This is the see-through lower half of a compass's oil-filled capsule, which turns on a flat plate; heights are from the plate and radii from the dial's axis. A spring washer, 47.5 mm outside and 41.5 mm inside, pushes it up with 2.7 N at 0.8 mm height into a fixed 45 degree seat, from 24.1 mm radius at 1.5 mm to 23 mm at 2.6 mm; it holds a 1 mm steel pivot from 2 mm up to its point at 8 mm, and a dial ring (39 mm outside, 29.4 mm inside, 1.25 mm thick, with a 0.5 mm chamfer round its lower outer edge) with 1.58 mm keyways at north, west and south, cut in to 18.5 mm radius. A clear acrylic cover, 42.5 mm inside its skirt, is welded on with its underside at 10 mm, the oil may reach 0.6 bar, and the 100,000 cups a year also need lines to set along a map's grid and recesses for luminous marks.

Welding to an acrylic cover and seeing the map through the floor both call for clear acrylic. I mould the cup round the pivot, which stands in a boss 2.7 mm high and ends blind, so nothing pierces the floor.

The flange is 48.4 mm across, with a 45 degree cone that centres it in the seat. The floor is 1.2 mm thick, thin enough to flex as the oil expands; at 0.6 bar it sees about 0.75 x 0.06 x 19.7² / 1.2² = 12 MPa. It bends most at the wall, so that corner has R 0.6.

The wall is 1.4 mm thick at its foot and carries a 0.3 mm ridge on its rim that melts into the cover. Three keys, 1.5 mm wide, centre the dial ring and tie its zero to the orienting lines. Those lines, two bars and three dots are sunk 0.2 mm into the floor.

The model, in CadQuery:

```python
"""Capsule cup."""

from math import radians, tan
import cadquery as cq

draft = 1
tick_w, tick_deep = 0.25, 0.2
washer_gap = 0.8
flange_d, flange_top, seat = 48.4, 2.3, 0.9  # the washer presses the flange's 45 degree cone into the fixed seat, which centres it
floor_top = 2  # warm oil bulges the floor 0.3 toward the plate
floor_fillet = 0.6
cup_bore = 39.4
cup_d = 42.2
cup_top = 10
ridge_w, ridge_h = 0.35, 0.3  # the weld's energy director on the cup's rim; it melts into the cover
boss_d, boss_top = 3.5, 4.7
line_pitch, mark_r, dot_d, bar_size, bar_pitch = 7.7, 13.4, 1.8, (4.8, 1.8), 3
scale_bore = 29.4
scale_t = 1.25
key_w = 1.5
key_l = 1
pivot_d = 1
pivot_z = floor_top


def lean(height):
    return height * tan(radians(draft))


bore, r, boss, ridge = cup_bore / 2, cup_d / 2, boss_d / 2, (cup_bore + cup_d) / 4
section = (
    cq.Sketch()
    .polygon([
        (0, washer_gap), (flange_d / 2, washer_gap), (flange_d / 2, flange_top - seat), (flange_d / 2 - seat, flange_top),
        (r, flange_top), (r - lean(cup_top - flange_top), cup_top),
        (ridge + ridge_w / 2, cup_top), (ridge, cup_top + ridge_h), (ridge - ridge_w / 2, cup_top),
        (bore + lean(cup_top - floor_top), cup_top), (bore, floor_top), (boss, floor_top),
        (boss - lean(boss_top), boss_top), (0, boss_top), (0, washer_gap),
    ])
    .vertices(cq.selectors.NearestToPointSelector((bore, floor_top, 0))).fillet(floor_fillet).reset()
    .vertices(cq.selectors.NearestToPointSelector((boss, floor_top, 0))).fillet(0.4).reset()
    .vertices(cq.selectors.NearestToPointSelector((r, flange_top, 0))).fillet(0.2).reset()
)
cup = cq.Workplane("XZ").placeSketch(section).revolve()

# the pivot is moulded in
pivot = cq.Workplane("XY", origin=(0, 0, pivot_z)).circle(pivot_d / 2).extrude(boss_top - pivot_z)
cup = cup.cut(pivot)

keys = (
    cq.Workplane("XY", origin=(0, 0, floor_top))
    .polarArray(bore, 90, 180, 3)
    .rect(2 * key_l, key_w)
    .extrude(scale_t)
)
cup = cup.union(keys)

# orienting lines, and the marks that the needle is set between
reach = scale_bore / 2 - 0.2
marks = (
    cq.Workplane("XY", origin=(0, 0, floor_top))
    .polarArray((reach + boss + 0.5) / 2, 0, 360, 4)
    .rect(reach - boss - 0.5, tick_w)
    .extrude(-tick_deep)
    .pushPoints([(-line_pitch, 0), (line_pitch, 0)])
    .rect(tick_w, 2 * (reach**2 - line_pitch**2) ** 0.5)
    .extrude(-tick_deep)
    .polarArray(mark_r, 180, 180, 3)
    .circle(dot_d / 2)
    .extrude(-tick_deep)
    .pushPoints([(x, reach - bar_size[0] / 2) for x in (-bar_pitch / 2, bar_pitch / 2)])
    .slot2D(*bar_size, angle=90)
    .extrude(-tick_deep)
)
cup = cup.cut(marks)

result = cup
```
